On an air-driven glove that exercises a weak hand, the thumb's last 22 mm or so must be held against a cloth panel that lies along its back. The panel is stretch neoprene, 2 mm thick and 31 mm wide, and its end has two corners of 10 mm radius; the part joins it along both edges and round that end, and the thumb enters from behind. With the panel it should give an empty girth of about 63 mm. The thumb's last joint lies 28 mm behind the thumb's end, and when the glove opens the hand, the part lifts the thumb with 0.12 N·m about that joint. It touches bare skin in a dry room, and 30,000 are needed a year.

The lift acts near the middle of the held length, 17 mm from the joint: 0.12 / 0.017 = 7 N. Spread over 22 × 22 mm of cloth, that is about 15 kPa on the skin, so soft stretch cloth will do.

Flat cuts would need a seam across the thumb's end. I stretch one piece of 1.5 mm cloth over a hot pad instead, which gives a closed, rounded end without a seam. It cools on the pad, or it would spring back flat; so the cloth must be one that takes a heat set, such as a polyester knit.

The pocket is 25 mm wide and 13 mm deep outside, with 6 mm radii along its upper edges. Inside it is 22 mm wide and 11.5 mm deep: 2 × (22 + 11.5), less 4 for the rounded edges, is 63 mm of girth.

A flat hem of 3 mm runs along both sides and round the end. It brings the width to 31 mm and the corners to 10 mm radius, so hem and panel lie edge to edge for sewing. The foot is rounded where the wall turns into the hem.

CAD program (CadQuery, mm):

```python
"""Thumb pocket, drawn with the panel's side down: the hem lies on the panel at z = 0, and the thumb enters at y = 0 toward +y."""

import cadquery as cq

LINING = 1.5  # the pocket's cloth
THUMB_W = 31
TIP_R = 10
THUMB_TIP_L = 19  # to the panel's end, from a line POCKET_BACK ahead of the pocket's mouth
HEM = 3
POCKET_BACK = 8
THUMB_POCKET_D = 13  # empty, with a girth of 63


def oblong(width, length, height, corner, y):
    return (
        cq.Workplane("XY")
        .center(0, y)
        .rect(width, length)
        .extrude(height)
        .edges("|Z")
        .fillet(corner)
    )


def pad(width, length, depth, corner, edge, behind, inset=0):
    """The pocket's outside or, inset by the cloth's thickness, the form over which it is stretched: closed at y = length - inset, and running on behind y = 0."""
    return (
        oblong(width - 2 * inset, length + behind - 2 * inset, depth - inset, corner - inset, (length - behind) / 2)
        .faces(">Z")
        .edges()
        .fillet(edge - inset)
    )


def flared_pad(form):
    """The pad of a hemmed pocket on its plate, with a radius at its foot."""
    width, length, _, _, _, behind = form
    plate = (
        cq.Workplane("XY")
        .center(0, (length - behind) / 2)
        .rect(2 * width, width + length + behind)
        .extrude(-5)
    )
    foot = cq.selectors.BoxSelector((-width / 2, -behind, -0.1), (width / 2, length, 0.1))
    return plate.union(pad(*form, LINING)).edges(foot).fillet(LINING + 0.1)


def brim(form, hem):
    """A hem that follows its pocket."""
    width, length, _, corner, _, behind = form
    return (
        oblong(width + 2 * hem, length + behind + 2 * hem, LINING, corner + hem, (length - behind) / 2)
        .faces(">Z")
        .edges()
        .fillet(LINING - 0.3)
    )


THUMB_POCKET = (
    THUMB_W - 2 * HEM,
    POCKET_BACK + THUMB_TIP_L - HEM,
    THUMB_POCKET_D,
    TIP_R - HEM,
    TIP_R - HEM - 1,
    THUMB_W,
)
form = THUMB_POCKET

front = cq.Workplane("XY").box(100, 100, 100, centered=(True, False, True))

result = (
    brim(form, HEM)
    .union(pad(*form))
    .cut(flared_pad(form))
    .intersect(front)
)
```
